A prosthetic hand bends on this piece, which links the palm's base plate to a fork in the wrist. Take the bending axis as datum, x toward the fingers and z toward the back of the hand. The pivot is a 6 mm shoulder screw; the fork leaves 11 mm of width between a lock plate at y = −5.5 mm, the little finger's side, and a friction washer at y = 5.5 mm, its floor lies at x = −7.3 mm round a central 12.5 mm hole for the leads, and travel must end at 31° each way. The base plate's top is at z = −4 mm, with M3 screws at x = 24.5, 31.5 and 38.5 mm. A sprung 6 mm lock pin with a 3 mm stem slides parallel to the pivot at x = 17.5, z = 3 mm, and its spring needs a seat 10 mm in from the lock plate's side. Three 1.3 mm leads pass under the pivot. The payload is 34 N at x = 85 mm; a circuit board lies at z = 12 mm. Make 150 a year.

One profile, 11 mm thick, holds pivot, lock and foot in line, so it is milled from 7075-T6 and hard anodised for the sliding pins.

Round the 6.03 mm pivot bore the end has a 7 mm radius, which just clears the fork's floor. Two corners at x = −3.7, z = ±8 mm meet that floor at 31° and end the travel without a separate stop. A groove 4 mm wide cuts through them for the leads. Beside the hole in the floor, each corner still bears on 1.7 mm at either side.

The lock pin's hole is 6 mm wide for 10 mm, then 3 mm, which forms the spring's seat. It leaves 4 mm of metal below and 1.5 mm above. The foot is stressed most at its middle screw, where 8 mm of width remain: 34 × 53.5 mm = 1.8 N m gives 38 MPa, even if the base plate carried nothing.

The foot is 6 mm thick, so an M3 × 8 screw through a 3 mm plate engages 5 mm.

The part in CadQuery (millimetres):

```python
"""Wrist tongue."""

import math
import cadquery as cq

KNUCKLE_Z = -3
PLAY = 0.03
LEAD_IN = 0.3
FOOT_Z = -1
PLATE_TOP = KNUCKLE_Z + FOOT_Z
TONGUE_SCREWS = (24.5, 31.5, 38.5)
PIVOT_D = 6
FLEX_RANGE = 31
FORK_FLOOR = -7.3
TONGUE_W, TONGUE_R, TONGUE_END, TONGUE_TOP, STOP_Z, NECK_X, NECK_R, CABLE_GROOVE_W, CABLE_GROOVE_R = 11, 7, 43, 2, 8, 14, 6, 4, 6.6
LOCK_X = 17.5
LOCK_Z = 3
LOCK_D = 6
LOCK_BOSS_R = 4.5
LOCK_STEM_D = 3
LOCK_FLOOR = 4.5


def sind(a):
    return math.sin(math.radians(a))


def cosd(a):
    return math.cos(math.radians(a))


def belt(*circles):
    """The outline of a belt laid anticlockwise round circles (x, y, radius); a negative radius is an inside corner, 0 a sharp one."""
    runs = []
    for (x0, y0, r0), (x1, y1, r1) in zip(circles, circles[1:] + circles[:1]):
        way = math.atan2(y1 - y0, x1 - x0) + math.asin((r0 - r1) / math.hypot(x1 - x0, y1 - y0))
        out_x, out_y = math.sin(way), -math.cos(way)
        runs.append(((x0 + out_x * r0, y0 + out_y * r0), (x1 + out_x * r1, y1 + out_y * r1)))
    outline = cq.Workplane("XZ").moveTo(*runs[0][0])
    for (_, end), (start, _) in zip(runs, runs[1:] + runs[:1]):
        outline = outline.lineTo(*end)
        if math.dist(end, start) > 1e-6:
            outline = outline.tangentArcPoint(start, relative=False)
    return outline.close()


def bore(body, plane, points, d, deep=None):
    """Holes that go down from places on a plane, with a lead-in at each mouth."""
    return body.copyWorkplane(cq.Workplane(plane)).pushPoints(points).cskHole(d, d + 2 * LEAD_IN, 90, depth=deep)


def tongue_outline():
    """Its two horns meet the floor of the fork at the ends of the wrist's travel."""
    horn = (FORK_FLOOR + STOP_Z * sind(FLEX_RANGE)) / cosd(FLEX_RANGE)
    return belt((horn, STOP_Z, 0), (0, 0, TONGUE_R), (horn, -STOP_Z, 0), (NECK_X, PLATE_TOP - NECK_R, -NECK_R), (TONGUE_END, PLATE_TOP, 0), (TONGUE_END, TONGUE_TOP, 0),
                (LOCK_X + LOCK_BOSS_R + NECK_R, TONGUE_TOP + NECK_R, -NECK_R), (LOCK_X, LOCK_Z, LOCK_BOSS_R))


def groove_floor():
    return belt((0, 0, CABLE_GROOVE_R), (NECK_X, -CABLE_GROOVE_R, 0), (NECK_X, STOP_Z, 0))


half = TONGUE_W / 2
front = cq.Plane(origin=(0, -half, 0), xDir=(1, 0, 0), normal=(0, -1, 0))
back = cq.Plane(origin=(0, half, 0), xDir=(1, 0, 0), normal=(0, 1, 0))
underside = cq.Plane(origin=(0, 0, PLATE_TOP), xDir=(1, 0, 0), normal=(0, 0, -1))

# the leads pass round the pivot in this groove
groove = (
    cq.Workplane("XZ")
    .rect(2 * NECK_X, 4 * STOP_Z)
    .extrude(CABLE_GROOVE_W / 2, both=True)
    .cut(groove_floor().extrude(CABLE_GROOVE_W, both=True))
)

tongue = tongue_outline().extrude(half, both=True).cut(groove)
for side in (front, back):
    tongue = bore(tongue, side, [(0, 0)], PIVOT_D + PLAY)
tongue = bore(tongue, front, [(LOCK_X, LOCK_Z)], LOCK_D, half + LOCK_FLOOR)
tongue = tongue.pushPoints([(LOCK_X, LOCK_Z)]).hole(LOCK_STEM_D)
tongue = bore(tongue, underside, [(x, 0) for x in TONGUE_SCREWS], 3, TONGUE_TOP - PLATE_TOP + 2)

result = tongue
```
